Each battery-driven pallet wrapper needs two of these, 3,000 a year: one holds the upright steering pin, the other a wheel's axle. Heights count from the face that seats on the chassis plate.

- The plate is 8 mm thick with a 66.3 mm hole. Four M8 screws come through it on a 90 mm circle.
- The shaft carries two 6205 bearings (25 x 52 x 15 mm). One begins 6 mm inside the plate's hole, the other ends 64 mm on the far side of the seat.
- A 40 mm spacer of 31.75 mm outside diameter stands between the inner rings.
- On the wheel axle, a brake plate with a 66.3 mm bore must be centred between 53.5 and 63 mm.
- A rare steering blow can put about 13 kN on the bearing in the plate.

Both bearings must share one axis, and two other parts centre on the outside, so this is a turned part. I use C45, which also gives sound threads for the M8 screws.

The body is 66 mm outside and 70 mm long. One diameter serves both as the 6 mm spigot in the chassis plate and as the boss that centres the brake plate. Around the 52 mm seats it leaves a 7 mm wall. At 13 kN the seat sees 13,000 / (52 x 15) = 17 MPa.

Each seat is 15 mm deep and bored 0.02 mm under size, so the outer rings press in. Between them the bore narrows to 46 mm. That leaves a 3 mm shoulder for each ring and room for the spacer.

The flange is 108 mm across and 12 mm thick, enough for M8 threads one and a half diameters deep. Small chamfers lead the bearings and spigot in.

The model, in FreeCAD:

```python
"""Bearing housing. For two 6205 bearings; z = 0 is the flange's seat."""

import math
import FreeCAD as App
import Part
from FreeCAD import Vector

SEAT_PRESS = 0.01
PILOT_D, FLANGE_R, FLANGE_T, HOUSING_PCD = 66, 54, 12, 90
HOUSING_Z = (-6, 64)  # two 6205 bearings


def polar(r, angle):
    return r * math.cos(math.radians(angle)), r * math.sin(math.radians(angle))


def circle_of(count, diameter, start=0):
    return [polar(diameter / 2, start + k * 360 / count) for k in range(count)]


def holes(d, points, start, end):
    return [Part.makeCylinder(d / 2, end - start, Vector(x, y, start)) for x, y in points]


def turned(profile):
    """Revolves (radius, height) about the z axis."""
    points = [Vector(radius, 0, height) for radius, height in profile]
    face = Part.Face(Part.makePolygon(points + points[:1]))
    return Part.makeSolid(face.revolve(Vector(0, 0, 0), Vector(0, 0, 1), 360))


(z0, z1), r, seat = HOUSING_Z, PILOT_D / 2, 26 - SEAT_PRESS
housing = turned([(26.5, z0), (r - 0.5, z0), (r, z0 + 0.5), (r, 0), (FLANGE_R - 0.5, 0), (FLANGE_R, 0.5), (FLANGE_R, FLANGE_T - 0.5), (FLANGE_R - 0.5, FLANGE_T), (r, FLANGE_T),
                  (r, z1 - 0.5), (r - 0.5, z1), (26.5, z1), (seat, z1 - 0.5), (seat, z1 - 15), (23, z1 - 15), (23, z0 + 15), (seat, z0 + 15), (seat, z0 + 0.5)])
housing = housing.cut(holes(8, circle_of(4, HOUSING_PCD, 45), -1, FLANGE_T + 1))

result = housing
Part.show(result)
```
